This block joins three proportional valves to three reversible thruster motors on an underwater vehicle, and passes oil on to a manipulator. The datum is the centre of its front face, x lengthwise. A 520 × 230 mm cover, full of oil just above sea pressure, closes that face. Under it sit ISO 4401-03 valves at x = 80, 140 and 200, a 150 × 64 mm circuit board at x = −70, and a normally shut M20 cartridge valve at (38, 62) for the manipulator's supply, whose pressure an M12 sensor reads. M27 × 2 fittings at the +x end, at y = 25 and −25, bring supply and return. Each motor's two M16 hose adapters leave the back at y = ±53. The back also takes the manipulator's M12 adapters, supply behind the cartridge and return at (225, −25), two M12 ports for the cover's oil at (−155, ±50), and two M16 electrical sockets at (42, 0) and (42, −45). Posts hold the back by M10 screws at x = −200 and 0, y = ±75. Oil reaches 207 bar and 86 l/min; the sea, 800 m. Build 24 a year.

Everything meets in one block, so the passages are drilled and no pipe is needed under the cover. It is milled from 63.5 mm 6061 plate, a third of steel's weight, then painted, with its front face, the ports' seats and the posts' seats masked bare.

Two 17.5 mm galleries run in from the end, 40 mm below the front face. At 86 l/min the oil moves at 6 m/s. Behind each gallery 14.75 mm of metal remains, which carries about 27 MPa at 207 bar.

A valve's four ports lie within 21 mm, but galleries and hose adapters need more room. Slanted 6 mm ways spread them out. Each starts on a 6.5 mm spot face square to the drill, so that the drill doesn't wander.

The supply gallery ends near the cartridge. A riser there holds the sensor, and a cross drilling, plugged at the block's edge, feeds the cartridge from it. The manipulator's oil leaves at the back.

A groove 8 mm wide and 1.6 mm deep takes a 2 mm gasket, so the cover seats on metal.

The model, in build123d:

```python
"""Thruster manifold."""

from types import SimpleNamespace as Sizes
from build123d import *

UP = (0, 0, 1)
DOWN = (0, 0, -1)
PX = (1, 0, 0)
PY = (0, 1, 0)
BOTH = (-1, 1)
PITCH = {3: 0.5, 4: 0.7, 5: 0.8, 6: 1, 8: 1.25, 10: 1.5, 12: 1.75, 16: 2}
STAND_X = (200, 400)
THRUSTER_PACK = Sizes(name="Thruster", l=520, w=230, t=63.5, cover=96, screw_x=84, valves=(80, 140, 200), kinds=3 * ["Thruster"], valve_y=0,
                      valve=(46, 150, 53.5), valve_screw=5, board=(-70, 0), ways=(53, -53, 25, -25),
                      valve_feet=((15.5, -21.5), (-15.5, -21.5), (16.25, 19), (-16.25, 19)))  # mounting face to ISO 4401-03
VALVE_PORTS = ((0, 8.7), (0, -8.8), (10.4, 0), (-10.4, 0))
WORK_PORT_Z = -45
VALVE_WAY_D, VALVE_SPOT_FACE = 6, (6.5, 4)  # the drill of each slanted way starts on a flat square to it, inside the valve's O-ring
THRUSTER_PACK_AT = (400, 560, 385)
STAND_BOLTS = 150
THRUSTER_GALLERY_Z = -40
AUX_PORT_X = 225
PACK_SOCKET_X = 42
PORT_THREAD = 14.5
ISOLATOR = Sizes(x=38, y=62, thread=20, stud=12, chamber=24, nose=(15, 35), feed=(8, -19))  # cartridge in each thruster manifold that shuts off an arm's oil
GALLERY_D = 17.5
SENSOR_SOCKET_Y = -45
MAIN_FITTING = Sizes(thread=27, pitch=2, stud=16, bore=16, flats=32, nut=36, seat=20.5, length=42, elbow=38)  # studs to ISO 9974-2
COVER_RIM = 20
COVER_EDGE = 10
GASKET_GROOVE = (8, 1.6)
GASKET_EDGE = 17
THRUSTER_OIL_PORT = (-155, 50)
SOCKET_D = 16
SOCKET_STEM = 14
VALVE_BOARD = (150, 64)
BOARD_INSET = 5
BELOW = (Align.CENTER, Align.CENTER, Align.MAX)


def spot(at, way=UP, across=None):
    """A place whose z points along way, and whose x along across."""
    return Plane(origin=at, z_dir=way, x_dir=across or (PY if abs(way[0]) > 0.9 else PX)).location


def corners(size, z=0, about=(0, 0)):
    return [Pos(about[0] + i * size[0] / 2, about[1] + j * size[1] / 2, z) for i in BOTH for j in BOTH]


def drill(places, d, depth):
    """Holes that go down from each place."""
    with Locations(*places):
        Cylinder(d / 2, depth, align=BELOW, mode=Mode.SUBTRACT)


def tap(places, d, depth, pitch=None):
    """Blind threads; the core hole goes three pitches further."""
    pitch = pitch or PITCH[d]
    drill(places, d, depth)
    drill(places, round(d - pitch, 1), depth + 3 * pitch)


def span(width, middle=0):
    return middle - width / 2, middle + width / 2


def cover_screws(pack, z=0):
    x, y = pack.l / 2 - COVER_EDGE, pack.w / 2 - COVER_EDGE
    return corners((2 * x, 2 * y), z) + corners((2 * pack.screw_x, 2 * y), z) + [Pos(s * x, 0, z) for s in BOTH]


def valve_screws(pack, z=0):
    return [Pos(x, y, z) for x, y in pack.valve_feet]


def board_holes(board, z=0, about=(0, 0)):
    return corners([size - 2 * BOARD_INSET for size in board], z, about)


def gasket_band(pack, width):
    with BuildSketch(mode=Mode.PRIVATE) as band:
        for edge, mode in zip((GASKET_EDGE, GASKET_EDGE + width), (Mode.ADD, Mode.SUBTRACT)):
            RectangleRounded(pack.l - 2 * edge, pack.w - 2 * edge, 2 * COVER_RIM - edge, mode=mode)
    return band.sketch


def pack_block(pack):
    with BuildPart() as blank:
        with BuildSketch():
            RectangleRounded(pack.l, pack.w, COVER_EDGE)
        extrude(amount=-pack.t)
        extrude(gasket_band(pack, GASKET_GROOVE[0]), -GASKET_GROOVE[1], mode=Mode.SUBTRACT)
        tap(cover_screws(pack), 6, 14.5)
    return blank.part


def valve_seats(pack):
    tap([Pos(x, pack.valve_y) * screw for x in pack.valves for screw in valve_screws(pack)], pack.valve_screw, 8)
    tap(board_holes(VALVE_BOARD, 0, pack.board), 3, 7)


def thruster_pack_ports():
    pack = THRUSTER_PACK
    return Sizes(work=[[spot((x, y, -pack.t), DOWN) for y in pack.ways[:2]] for x in pack.valves],
                 supply=[spot((pack.l / 2, y, THRUSTER_GALLERY_Z), PX) for y in pack.ways[2:]],
                 onward=[spot((*at, -pack.t), DOWN) for at in ((ISOLATOR.x, ISOLATOR.y), (AUX_PORT_X, pack.ways[3]))],
                 socket=spot((PACK_SOCKET_X, 0, -pack.t), DOWN), sensors=spot((PACK_SOCKET_X, SENSOR_SOCKET_Y, -pack.t), DOWN),
                 isolator=Pos(ISOLATOR.x, ISOLATOR.y), transducer=Pos(ISOLATOR.x, pack.ways[2]), feed=spot((ISOLATOR.x, pack.w / 2, ISOLATOR.feed[1]), PY),
                 oil=[spot((THRUSTER_OIL_PORT[0], s * THRUSTER_OIL_PORT[1], -pack.t), DOWN) for s in BOTH])


pack, ports = THRUSTER_PACK, thruster_pack_ports()
with BuildPart() as manifold:
    add(pack_block(pack))
    valve_seats(pack)
    for inlet, blind_end in zip(ports.supply, (ISOLATOR.x - 14, pack.valves[0] - 18)):
        drill([inlet], GALLERY_D, pack.l / 2 - blind_end)
    tap(ports.supply, MAIN_FITTING.thread, MAIN_FITTING.stud + 3, MAIN_FITTING.pitch)
    for (across, along), y, z in zip(VALVE_PORTS, pack.ways, 2 * [WORK_PORT_Z] + 2 * [THRUSTER_GALLERY_Z]):
        slant = Vector(0, along - y, -z)
        mouths = [spot((x + across, along, 0), tuple(slant.normalized())) * Pos(0, 0, VALVE_SPOT_FACE[1]) for x in pack.valves]
        drill(mouths, VALVE_SPOT_FACE[0], 2 * VALVE_SPOT_FACE[1])
        drill(mouths, VALVE_WAY_D, slant.length + VALVE_SPOT_FACE[1])
    drill(sum(ports.work, []), 14.5, pack.t + WORK_PORT_Z + 9)
    drill(sum(ports.work, []), 16, PORT_THREAD)
    drill(ports.onward[1:], 10.5, pack.t + THRUSTER_GALLERY_Z)
    drill([ports.transducer], 10.5, -THRUSTER_GALLERY_Z)
    drill(ports.onward[:1] + ports.oil, 10.5, pack.t)
    drill([*ports.onward, *ports.oil, ports.transducer], 12, PORT_THREAD)
    for d, depth in ((ISOLATOR.thread, PORT_THREAD), (ISOLATOR.thread - 1.5, ISOLATOR.chamber), ISOLATOR.nose):
        drill([ports.isolator], d, depth)
    tap([ports.feed], 12, PORT_THREAD, 1.5)
    drill([ports.feed], ISOLATOR.feed[0], pack.w / 2 - pack.ways[2])
    drill([ports.socket, ports.sensors], SOCKET_D - 1.5, pack.t)
    drill([ports.socket, ports.sensors], SOCKET_D, SOCKET_STEM + 2.5)
    tap([spot((x - THRUSTER_PACK_AT[0], y, -pack.t), DOWN) for x in STAND_X for y in span(STAND_BOLTS)], 10, 23)

result = manifold.part
```
